Under the bearing housings of an ice cream machine, a shallow drawer catches mix that leaks past the shaft seals. This part carries and steers the drawer.

Datum: tops of two frame rails, 30 wide, centred 238 either side of the machine's middle.

- The drawer is 46 wide, 16 high and 354 long, with 2 mm outside radii along its lower edges. It slides out to the right.
- It passes a window in the side panel that is 50 wide and runs from 1 to 21 above the rails.
- Drips fall 3 mm inside the drawer's front wall, so it may shift by less than 1 mm either way.
- Housings above leave 95 mm of height.
- Load: under 1 kg, and a hand's push.
- Sour, wet residue; wiped clean.
- Quantity: 300 a year.

A channel open at the top does everything here: its floor carries the drawer and its walls steer it. I laser-cut it from 2 mm mild steel, fold both long edges up on a brake, weld the ends to the rails and powder coat it with the frame.

It is 492 long, so it overlaps each rail by 23 mm and needs no other support. Its 2 mm floor puts the drawer between 2 and 18 above the rails, inside the window.

The channel is 51 wide outside and 47 inside. That leaves 0.5 mm on each side of the drawer, a little less after coating, so the drips stay inside. The 2 mm inside bend radius matches the drawer's lower edges, which therefore don't ride up. The walls are 25 high and stand above the drawer's rim, and they stiffen the span.

The part in FreeCAD (millimetres):

```python
"""Drawer guide, drawn upside down: z = 0 is the underside of its floor, which lies on the rails."""

import FreeCAD as App
import Part
from FreeCAD import Vector

SHEET = 1
HALF = 255
TUBE = 30
FRAME_X = HALF - 2 * SHEET
POST_X = FRAME_X - TUBE / 2


def rounded_block(length, width, height, bottom, radius):
    """A block centred on x and y, with its two long top edges rounded."""
    block = Part.makeBox(length, width, height, Vector(-length / 2, -width / 2, bottom))
    top = bottom + height
    edges = [
        e for e in block.Edges
        if abs(e.CenterOfMass.z - top) < 1e-6 and abs(e.CenterOfMass.x) < 1e-6
    ]
    return block.makeFillet(radius, edges)


def channel(length, width, height, t):
    """A sheet with its face on z = 0, and flanges of the given height bent down with an inside radius of t; the sizes are outside ones."""
    inside = rounded_block(length, width - 2 * t, height - t, -height, t)
    return rounded_block(length, width, height, -height, 2 * t).cut(inside)


result = channel(2 * (POST_X + 8), 51, 25, 2)
Part.show(result)
```
